The fixed ring of a planetary stage, 72 internal teeth, one per joint actuator and 1,500 a year. Heights in mm are taken from the front face of the aluminium frame that holds it, positive forwards. The frame has a 33 bore, 7.1 deep, and solid metal round it out to 42.4, which may be drilled and tapped about 5 deep. Three planets run inside: module 0.4, 27 teeth, 20° pressure angle, thinned by 0.018, on a radius of 9. Their teeth lie between −6.3 and −1.3, and the carrier's float can take them 0.5 further back. The carrier, 26 across, passes through the ring. In front a plate 41 across turns at 3.7. The ring must hold 2.6 N m, and 7.7 at peak, in grease.

Seventy-two teeth of module 0.4 leave a 28 mm bore, which clears the carrier by 1 mm all round. Behind the tooth roots only 1.6 mm of wall remains to the 33 mm seat. Hardening after cutting would pull such a ring out of round, so it is made from 42CrMo4 tube that comes tempered. It is turned, drilled and broached, and the pilot is then ground true to the teeth.

The body reaches 6.8 mm into the frame, just as far as the planets can float, so they keep nearly their full face in mesh.

A press fit in aluminium would loosen as the frame warms. A flange 42 mm across and 1.2 mm thick therefore lies on the frame's face, with six M2 screws on a 37.2 mm circle. At peak they share 7.7 / 0.0186 = 414 N, or 69 N each. Their 2 mm heads end at 3.2 mm, half a millimetre short of the turning plate.

The model, in CadQuery:

```python
"""First ring gear. It stands on its rear end, z = 0, which lies 6.8 behind the frame's front face; +z is forwards."""

import math
import cadquery as cq

CLEARANCE = {2: 2.4, 2.5: 2.9, 3: 3.4, 4: 4.3}
EDGE = 0.2
LEAD_IN = 0.3
SLIP = 0.01
RING_TEETH = 72
PRESSURE_ANGLE = 20
MODULE, THINNING = 0.4, 0.018
FIRST_RING_D, FIRST_RING_H, FIRST_FLANGE_D, FIRST_FLANGE_H, FIRST_RING_SCREW_R = 33, 8, 42, 1.2, 18.6
FIRST_RING_SCREW_ANGLES = range(30, 360, 60)


def polar(radius, angle):
    return radius * math.cos(math.radians(angle)), radius * math.sin(math.radians(angle))


def pattern(radius, angles):
    return [polar(radius, angle) for angle in angles]


FIRST_RING_R = (FIRST_RING_D - SLIP) / 2
FLANGE_R = FIRST_FLANGE_D / 2
BORE_R = MODULE * (RING_TEETH - 2) / 2
FIRST_RING_PROFILE = [
    (FIRST_RING_R - LEAD_IN, 0),
    (FIRST_RING_R, LEAD_IN),
    (FIRST_RING_R, FIRST_RING_H - FIRST_FLANGE_H),
    (FLANGE_R, FIRST_RING_H - FIRST_FLANGE_H),
    (FLANGE_R, FIRST_RING_H - EDGE),
    (FLANGE_R - EDGE, FIRST_RING_H),
    (BORE_R + LEAD_IN, FIRST_RING_H),
    (BORE_R, FIRST_RING_H - LEAD_IN),
    (BORE_R, LEAD_IN),
    (BORE_R + LEAD_IN, 0),
]


def tooth_flank(module, teeth, thinning, root, tip, steps=2):
    """(radius, degrees from the tooth's middle) along an involute flank."""
    pressure = math.radians(PRESSURE_ANGLE)
    base = module * teeth / 2 * math.cos(pressure)

    def involute(angle):
        return math.tan(angle) - angle

    def half(r):
        return math.degrees((math.pi / 2 - thinning / module) / teeth + involute(pressure) - involute(math.acos(base / r)))

    return [(r, half(r)) for r in [root + (tip - root) * k / steps for k in range(steps + 1)]]


def toothed(teeth, flank):
    """The outline of a wheel with a tooth on +x; cut out of the ring, its teeth leave the ring's gaps."""
    (root, root_half), (middle, middle_half), (tip, tip_half) = flank
    pitch = 360 / teeth
    outline = cq.Workplane("XY").moveTo(*polar(root, -root_half))
    for k in range(teeth):
        angle = k * pitch
        outline = (
            outline
            .threePointArc(polar(middle, angle - middle_half), polar(tip, angle - tip_half))
            .threePointArc(polar(tip, angle), polar(tip, angle + tip_half))
            .threePointArc(polar(middle, angle + middle_half), polar(root, angle + root_half))
            .threePointArc(polar(root, angle + pitch / 2), polar(root, angle + pitch - root_half))
        )
    return outline.close()


ring_flank = tooth_flank(MODULE, RING_TEETH, -THINNING, BORE_R - 0.05, MODULE * (RING_TEETH / 2 + 1.25))

result = (
    cq.Workplane("XZ")
    .polyline(FIRST_RING_PROFILE)
    .close()
    .revolve(360, (0, 0, 0), (0, 1, 0))
    .cut(toothed(RING_TEETH, ring_flank).extrude(FIRST_RING_H))
    .copyWorkplane(cq.Workplane("XY", origin=(0, 0, FIRST_RING_H)))
    .pushPoints(pattern(FIRST_RING_SCREW_R, FIRST_RING_SCREW_ANGLES))
    .hole(CLEARANCE[2])
)
```
